Four winding ends have to be joined to four flexible leads inside the rear cover of a stepper motor, at 2 A a phase. Please design the board that does it, for 30,000 motors a year.

Take the motor's axis as datum, with x toward the side where the leads leave. The board rests on four posts with 1.5 mm pegs at radius 25.4 mm, at ±22.5 and ±67.5 degrees. The 0.5 mm winding wires rise at radius 22.8 mm, at the same angles. The leads are 22 AWG, 1.3 mm over the insulation, and run outward along x on top of the board, at y = ±1.25 and ±3.75 mm; their joints should lie near x = 22.5 mm. On each side of the x axis, the wire at 22.5 degrees goes to the lead at 3.75 mm, and the wire at 67.5 degrees to the lead at 1.25 mm.

A round boss of 18.4 mm radius stands inside the board, and an eight-sided wall outside, 25.6 mm from the axis, with a corner at each peg. Board and leads together have 2.3 mm of height. Below the board, where the leads' joints come through, 1 mm is free above a coil covered with film. The coils nearby may reach 130 °C.

All eight joints go through holes, so the board can be soldered from both sides: the leads on the bench, the windings once it is in place. FR4 bears the heat beside the coils.

Bare laminate would join nothing. Four tracks on the top, 1.5 mm wide in 35 µm copper, lead from the windings to the leads, and the holes of the eight joints are plated, with copper rings 0.4 mm wide on both faces. The tracks from the two outer wires pass inside the other joints, at a radius of 20.4 mm. Each of these is about 27 mm long and loses 0.05 W at 2 A and 130 °C.

The height decides the thickness. Leads of 1.3 mm on a 0.8 mm board and its copper leave 0.165 mm free.

The outline is an arc of 156 degrees, long enough to carry material past the outer pegs. Its inner edge, at radius 18.9 mm, clears the boss by 0.5 mm; its outer flats, at 25.3 mm, clear the wall by 0.3 mm. The outside is eight-sided like the wall, because the pegs stand in the corners: a round edge of 25.3 mm would cut through their holes. As drawn, about 1 mm stays outside each.

Peg holes are 1.75 mm, for easy laying over 1.5 mm pegs. After plating, the winding's holes are 0.8 mm and the leads' 1 mm, in a row of 2.5 mm pitch. Corners are rounded to 1 mm for easy handling; the router could leave them sharp, as all are outside corners.

The part in build123d (millimetres):

```python
"""Junction board."""

import math
from build123d import *

SIDE = 56.4
POLES = 8
POLE_STEP = 360 / POLES
SHOE_BACK = 19.6  # from the axis to the flat backs of the pole shoes, whose necks are wider than the teeth that they feed
LINER_T = 1  # from the iron to the winding
POST_AT_R = 25.4
BOARD_ANGLES = [POLE_STEP * k for k in (-1.5, -0.5, 0.5, 1.5)]
WIRE_PITCH = 0.54  # over the enamel
COIL_TURNS = 7  # in each layer
COIL_IN = SHOE_BACK + LINER_T
COIL_W = COIL_TURNS * WIRE_PITCH
BOARD_T = 0.8
BOARD_IN_R = 18.9
BOARD_OUT = 25.3
BOARD_SPAN = 156
BOARD_CORNER_R = 1
PEG_HOLE_D = 1.75
TAIL_R = 22.8
TAIL_HOLE_D = 0.8
LEAD_PAD_X = COIL_IN + COIL_W / 2
LEAD_PAD_HOLE_D = 1  # each lead's strands are soldered through the loose board and clipped to 0.5
LEAD_PITCH = 2.5  # JST XH
LEAD_OFFSETS = [LEAD_PITCH * k for k in (1.5, 0.5, -0.5, -1.5)]
COPPER_T = 0.035
TRACK_W = 1.5
TRACK_R = 20.4  # where the outer wires' tracks pass inside the other joints
RING_W = 0.4  # copper round each plated hole, on both faces


def polar(radius, angle):
    return radius * math.cos(math.radians(angle)), radius * math.sin(math.radians(angle))


def octagon(flats, corner_r=0):
    with BuildSketch() as s:
        RegularPolygon(flats, POLES, major_radius=False, rotation=POLE_STEP / 2)
        if corner_r:
            fillet(s.vertices(), corner_r)
    return s.sketch


def board_outline():
    outer = octagon(BOARD_OUT)
    with BuildSketch() as s:
        add(outer)
        Polygon((0, 0), polar(SIDE, -BOARD_SPAN / 2), (SIDE, 0), polar(SIDE, BOARD_SPAN / 2), align=None, mode=Mode.INTERSECT)
        Circle(BOARD_IN_R, mode=Mode.SUBTRACT)
        fillet(s.vertices(), BOARD_CORNER_R)
    return s.sketch


def track_outline():
    """On each side, the near wire's track to the outer lead, and the far wire's to the inner lead."""
    outer_lead, inner_lead = [math.degrees(math.atan2(y, LEAD_PAD_X)) for y in LEAD_OFFSETS[:2]]
    near, far = BOARD_ANGLES[2:]
    with BuildSketch() as s:
        with BuildLine(mode=Mode.PRIVATE):
            near_arc = CenterArc((0, 0), TAIL_R, outer_lead, near - outer_lead)
            far_arc = CenterArc((0, 0), TRACK_R, inner_lead, far - inner_lead)
        SlotArc(near_arc, TRACK_W)
        SlotArc(far_arc, TRACK_W)
        for angle in (inner_lead, far):
            with PolarLocations((TRACK_R + TAIL_R) / 2, 1, angle):
                Rectangle(TAIL_R - TRACK_R, TRACK_W)
        mirror(about=Plane.XZ)
    return s.sketch


outline = board_outline()
tracks = track_outline()
with BuildPart() as p:
    extrude(outline, BOARD_T, dir=(0, 0, 1))
    extrude(Pos(0, 0, BOARD_T) * tracks, COPPER_T, dir=(0, 0, 1))
    with Locations([polar(POST_AT_R, a) for a in BOARD_ANGLES]):
        Hole(PEG_HOLE_D / 2)
    # Plated holes, each with its rings
    with Locations([(*polar(TAIL_R, a), BOARD_T / 2) for a in BOARD_ANGLES]):
        Cylinder(TAIL_HOLE_D / 2 + RING_W, BOARD_T + 2 * COPPER_T)
        Hole(TAIL_HOLE_D / 2)
    with Locations([(LEAD_PAD_X, y, BOARD_T / 2) for y in LEAD_OFFSETS]):
        Cylinder(LEAD_PAD_HOLE_D / 2 + RING_W, BOARD_T + 2 * COPPER_T)
        Hole(LEAD_PAD_HOLE_D / 2)

result = p.part
```
